This is the inner section of a quadcopter's arm, between the body and the arm's folding joint. Distances run along the arm from the craft's centre. Two clamps, each 10 mm thick and centred at 117 and 159 mm, hold it in oval seats 58.2 mm wide and 50.2 mm high, between plates 56 mm apart. A rubber seal needs the same oval out to 177 mm. The joint's sleeve has a 35.2 mm round bore from its mouth at 288 mm to its floor at 328 mm, and a 4 mm rivet enters from below, 26 mm inside the mouth. The rotor lifts with up to 150 N at 650 mm. Two 4 mm power leads and a 2.5 mm signal lead must pass through. Spray reaches the outside. We need 1,200 a year.

The piece has to turn a wide oval into a 35 mm round and stay hollow for the leads. That is slow to mill but natural to cast, so I die-cast it in A380, in a die parted along the arm.

The hollow narrows all the way outward, so that one core draws out at the wide end. Outside, the 58 x 50 mm oval runs straight to 178 mm, then tapers to 36 mm at the sleeve, where a 35 mm spigot fills its 40 mm depth. The spigot's wall starts at 2 mm, and this is the most loaded section: 150 N × 362 mm / 1,619 mm³ = 34 MPa, far below the alloy's yield.

A flange 8 mm long and 2.5 mm proud sits behind the inner clamp and keeps the root in if the bond lets go. The rivet's hole is drilled after casting, and paint keeps the spray off.

The model, in CadQuery:

```python
"""Arm root."""

import math
import cadquery as cq

HINGE_AT = 343
TUBE_D = 35
TUBE_GRIP = 40
ROOT_START, ROOT_FLANGE, ROOT_WALL = 104, 8, 2.6
ROOT_ROWS = [(178, 29, 25), (196, 27.5, 23.9), (215, 25.4, 22.6), (235, 23.3, 21.3), (255, 21.2, 20), (272, 19.4, 18.8), (288, 18, 18)]  # x, half width, half height
RIVET_HOLE = 4.1
RIVET_AT = 26
HINGE_L = 55

ROOT_END = HINGE_AT - HINGE_L + TUBE_GRIP
ROOT_OVAL = ROOT_ROWS[0][1:]


def across(x):
    return cq.Workplane("YZ", origin=(x, 0, 0))


def loft_ovals(rows, ruled=False):
    ovals = [across(x).ellipse(w, h - 0.001).val() for x, w, h in rows]
    return cq.Workplane(obj=cq.Solid.makeLoft(ovals, ruled))


def root_flange():
    w, h = (v + 2.5 for v in ROOT_OVAL)
    land = 5 / 2
    angle = math.asin(land / h)
    return (
        across(ROOT_START)
        .moveTo(w * math.cos(angle), land)
        .ellipseArc(w, h, math.degrees(angle), 360 - math.degrees(angle))  # flange behind the inner clamp
        .lineTo(w, -land)
        .lineTo(w, land)  # land for the gate
        .close()
        .extrude(ROOT_FLANGE)
    )


def root_body():
    straight = (
        across(ROOT_START)
        .ellipse(ROOT_OVAL[0], ROOT_OVAL[1] - 0.001)
        .extrude(ROOT_ROWS[0][0] - ROOT_START)
    )
    spigot = (
        across(ROOT_ROWS[-1][0])
        .circle(TUBE_D / 2)
        .extrude(TUBE_GRIP)
        .faces(">X")
        .edges()
        .chamfer(0.6)
    )
    return loft_ovals(ROOT_ROWS).union(straight).union(root_flange()).union(spigot)


def root_room(past=1.0):
    """The hollow of the arm root, which tapers all along for its core."""
    spigot = TUBE_D / 2 - 2
    rows = [
        (ROOT_START - past, *(v - ROOT_WALL + 0.63 + 0.018 * past for v in ROOT_OVAL)),
        (ROOT_ROWS[0][0], *(v - ROOT_WALL - 0.6 for v in ROOT_OVAL)),
        *((x, w - ROOT_WALL, h - ROOT_WALL) for x, w, h in ROOT_ROWS[2:-1:2]),
        (ROOT_ROWS[-1][0], spigot, spigot),
        (ROOT_END + past, *[spigot - 0.0175 * (TUBE_GRIP + past)] * 2),
    ]
    return loft_ovals(rows, ruled=True)


def rivet_hole():
    """Across the lower wall of the spigot, from its axis outward."""
    return (
        cq.Workplane("XY", origin=(ROOT_ROWS[-1][0] + RIVET_AT, 0, 0))
        .circle(RIVET_HOLE / 2)
        .extrude(-TUBE_D)
    )


result = root_body().cut(root_room()).cut(rivet_hole())
```
